This key starts and pauses a household floor robot. It sits in a fixed top panel, over a switch on a circuit board. Heights are from the panel's underside, positions from the middle of its hole.

- Panel: 2.8 mm thick, with a round hole of 20.4 mm.
- Switch: its 3.5 mm button ends 4.0 mm below the underside. It needs 1.6 N and moves 0.25 mm.
- The key goes in from below, before the switch board.
- It must not fall out when the robot is turned over, nor rest its weight on the panel in a way that blocks the stroke.
- A finger should find it without looking; up to 2 mm may stand above the panel.
- Other keys begin 23 mm from the middle, under the panel.
- Dry indoor use, 60,000 a year.

The key must pass a 0.25 mm stroke to the switch and stay captive. I mould it in ABS as a hollow cap with 1.5 mm top and side walls, so it cools evenly; whether the thicker stem leaves a sink mark on the visible face is to be tested.

The cap is 20 mm across, with 0.2 mm of play all round. It rises 3.8 mm from the datum, so it stands 1 mm proud and still 0.75 mm when pressed. The top edge is rounded with 0.7 mm.

A 22.4 mm flange overlaps the hole by 1 mm all round and holds the key in. It sits 0.4 mm below the panel, so the key rests on the switch and not on the flange. A central stem, 2.2 mm at its root, reaches down to the switch button at −4.0 mm. Because it stands in the middle, the push goes straight into the button.

The part in CadQuery (millimetres):

```python
"""Start key."""

import cadquery as cq

DECK_Z = 76.5
START_D = 20
KEY_Z = 80.3
TACT_H = 9.5
KEY_PLAY = 0.4
DISPLAY_Z = 63

top = KEY_Z - DECK_Z
ceiling = top - 1.5
bottom = -KEY_PLAY - 1.2

cap = (
    cq.Workplane("XY", origin=(0, 0, -KEY_PLAY))
    .circle(START_D / 2)
    .extrude(top + KEY_PLAY, taper=1)
    .faces(">Z")
    .edges()
    .fillet(0.7)
)
flange = cq.Workplane("XY", origin=(0, 0, bottom)).circle(START_D / 2 + 1.2).extrude(1.2)
hollow = (
    cq.Workplane("XY", origin=(0, 0, bottom))
    .circle(START_D / 2 - 1.5)
    .extrude(ceiling - bottom, taper=1)
)
stem = (
    cq.Workplane("XY", origin=(0, 0, ceiling))
    .workplane(invert=True)
    .circle(2.2 / 2)
    .extrude(ceiling - (DISPLAY_Z + TACT_H - DECK_Z), taper=1)
)

result = cap.union(flange).cut(hollow).union(stem)
```
